Design the lever that seats and locks a plug-in power supply. It turns on two screws with 4 mm shoulders. All sizes are in mm from their axis.

The screws stand on cheeks 95 apart outside, with 0.5 washers; their 90° countersunk heads are 5.5 wide and end 3 out from the cheeks. The bay is 103 wide and its floor is 33 below.

The bay's lip has its rear face in the axis' plane and its lower edge 9.4 above, with 5 free above that edge. Shut, the lever must pull on that face. Raised, it must pass under the lip, stay below 8 above the axis, and stop against the cheeks' lower edges, 3.5 below the axis and reaching 8.5 forward.

The module's front face is 1.5 behind the axis. A press-in lock screw unit, for a 6.2 hole in 2.5 of metal, sits 39 right of centre and 23.7 below.

The connector resists with 80 N over the last 5; the hand may give 50 N. Shut, nothing may stand more than 15 forward. Quantity: 60,000 a year.

Hooks, arms, grip and lock lug in one piece suit a zinc die casting, drilled and then painted. One parting plane lies at the module's front face, with 2° of draft to both sides.

The hooks reach 12.5 mm above the axis and overlap the lip by 3.1 mm. Raised 60°, their highest corner is at 12.5 x cos 60° = 6.3 mm, so they pass below it. Stops inside the arms then lie flat under the cheeks.

With 5 mm to go, the lip acts on an arm of 9.4 + 5² / 9.4 = 12.1 mm. The paddle's middle is 22 mm below the axis, and 0.88 of the hand's force pushes the module in directly. The hand therefore gives 80 x 12.1 / (22 + 0.88 x 12.1) = 30 N before friction.

A floor bar, 2.3 mm thick, ties the arms together, since the paddle is on the left only. The arms are 2.4 mm thick at the parting plane and fit beside the cheeks. The paddle ends 9 mm forward, which leaves 8.5 mm behind it: enough for the edge of a fingertip.

The part in OpenSCAD (millimetres):

```openscad
/*
Handle, shut. The origin lies on the bay's floor, midway between the cheeks and 18 behind the screws' axis;
x points right, y to the rear and z up.
*/

$fn = 96;
eps = 0.01;

W = 102;
H = 41;
T = 1;
NOSE_X = 47.5;
BROW_Z = 29.5;
FACE_Y = -16.5;
PIVOT_Y = -18;
PIVOT_Z = 33;
PIVOT_D = 4;
PIVOT_HEAD = 5.5;
HUB_R = 7;
HANDLE_X = 50.5;
ARM_T = 2.4;
BAR_Z = 1.8;
BAR_T = 2.3;
DRAFT = 2;
OPEN = 60;
HOOK_W = 3;
HOOK_TOP = 45.5;
HOOK_R = 0.8;
PADDLE_X = -14.5;
PADDLE_TOP = 19.7;
PADDLE_T = 2;
LUG_X = 33;
LUG_TOP = 15;
LUG_T = 2.5;
STOP_Z = 20;
STOP_T = 2.7;
LOCK_X = 39;
LOCK_Z = 9.3;
FERRULE_SHANK = 6.2;

inner = HANDLE_X - ARM_T;
floor_z = BAR_Z + BAR_T;
depth = FACE_Y - PIVOT_Y + HUB_R;

// The plane across the case at y: x to the right, z up, its normal toward the front.
module front(y) {
    translate([0, y, 0]) rotate([90, 0, 0]) children();
}

// One corner of a drafted block, its far rim rounded by edge.
module drafted_corner(radius, height, edge, under) {
    slope = tan(DRAFT);
    steps = edge > 0 ? $fn / 4 : 0;
    center = radius - edge / cos(DRAFT) - (height - edge) * slope;
    rim = [
        for (i = [0 : steps])
            let (a = steps > 0 ? DRAFT + (90 - DRAFT) * i / steps : 0)
                [center + edge * cos(a), height - edge + edge * sin(a)]
    ];
    rotate_extrude()
        polygon(concat([[0, -under], [radius + under * slope, -under]], rim, [[0, height]]));
}

// A rounded rectangle that narrows with height; under extends it below its base.
module drafted(x0, x1, y0, y1, radius, height, edge = 0, top_radius = 0, under = 0) {
    top = top_radius > 0 ? top_radius : radius;
    hull() {
        for (x = [x0 + radius, x1 - radius])
            translate([x, y0 + radius, 0]) drafted_corner(radius, height, edge, under);
        for (x = [x0 + top, x1 - top])
            translate([x, y1 - top, 0]) drafted_corner(top, height, edge, under);
    }
}

// The children and their mirror image behind the parting plane.
module both_ways() {
    translate([0, FACE_Y, 0])
        for (m = [0, 1])
            mirror([0, m, 0]) translate([0, -FACE_Y, 0]) children();
}

// The paddle's outline, drafted from the parting plane to its face.
module paddle_block() {
    front(FACE_Y)
        drafted(0.7 - HANDLE_X, PADDLE_X, BAR_Z, PADDLE_TOP, 2, depth + PADDLE_T,
                edge = 0.8, top_radius = 4);
}

module paddle() {
    difference() {
        paddle_block();
        // finger room
        front(FACE_Y)
            drafted(-inner, 0, floor_z, H, 0.8, depth, edge = 0.4, under = eps);
    }
}

// The handle seen from the side: bar and arms, hubs and hooks.
module side_profile() {
    rotate([90, 0, 90])
        linear_extrude(2 * W, center = true) {
            translate([PIVOT_Y - HUB_R, 0]) square([depth, PIVOT_Z]);
            offset(r = -1) offset(delta = 1) {
                translate([PIVOT_Y, PIVOT_Z]) circle(HUB_R);
                offset(r = HOOK_R) offset(delta = -HOOK_R)
                    translate([FACE_Y - HOOK_W / 2, PIVOT_Z])
                        square([HOOK_W, HOOK_TOP - PIVOT_Z]);
            }
        }
}

// they lie flat under the cheeks when it is open
module cheeks() {
    translate([0, PIVOT_Y, PIVOT_Z])
        rotate([OPEN, 0, 0])
            translate([-W / 2, -W / 2, BROW_Z - PIVOT_Z])
                cube(W);
}

module stops() {
    difference() {
        for (m = [0, 1])
            mirror([m, 0, 0])
                front(FACE_Y)
                    drafted(NOSE_X - T + 0.1, inner + 1, STOP_Z, PIVOT_Z, 0.4, STOP_T);
        cheeks();
    }
}

// The space between the arms, from a depth of start forward; it widens toward the front.
module opening(start, edge = 0) {
    end = depth + 2;
    grow = end * tan(DRAFT);
    front(FACE_Y)
        translate([0, 0, end])
            mirror([0, 0, 1])
                drafted(-inner - grow, inner + grow, floor_z - grow, HOOK_TOP + 10 + grow,
                        0.8 + grow, end - start, edge = edge);
}

module frame() {
    intersection() {
        difference() {
            hull()
                both_ways()
                    front(FACE_Y)
                        drafted(-HANDLE_X, HANDLE_X, BAR_Z, HOOK_TOP + 5, 2.5, depth + 1);
            both_ways() opening(-eps);
        }
        side_profile();
    }
}

module lug() {
    difference() {
        // the lower corners are buried in the bar
        front(FACE_Y)
            drafted(LUG_X, inner + 0.7, floor_z - 1, LUG_TOP, 0.5, LUG_T + 1, top_radius = 4);
        // the space in front of the lug, its rounded rim blends the lug into the bar and the arm
        opening(LUG_T, edge = 0.4);
    }
}

module make_handle_casting() {
    frame();
    paddle();
    lug();
    stops();
}

module ferrule_hole() {
    front(FACE_Y)
        translate([LOCK_X, LOCK_Z, -eps])
            cylinder(h = LUG_T + 2 * eps, d = FERRULE_SHANK);
}

// Countersunk hole for the pivot screw in the right arm.
module pivot_hole() {
    head_r = (PIVOT_HEAD + 0.3) / 2;
    translate([HANDLE_X + eps, PIVOT_Y, PIVOT_Z])
        rotate([0, -90, 0]) {
            cylinder(h = ARM_T + 0.5 + eps, d = PIVOT_D + 0.1);
            cylinder(h = head_r + eps, r1 = head_r + eps, r2 = 0);
        }
}

difference() {
    make_handle_casting();
    ferrule_hole();
    for (m = [0, 1])
        mirror([m, 0, 0]) pivot_hole();
}
```
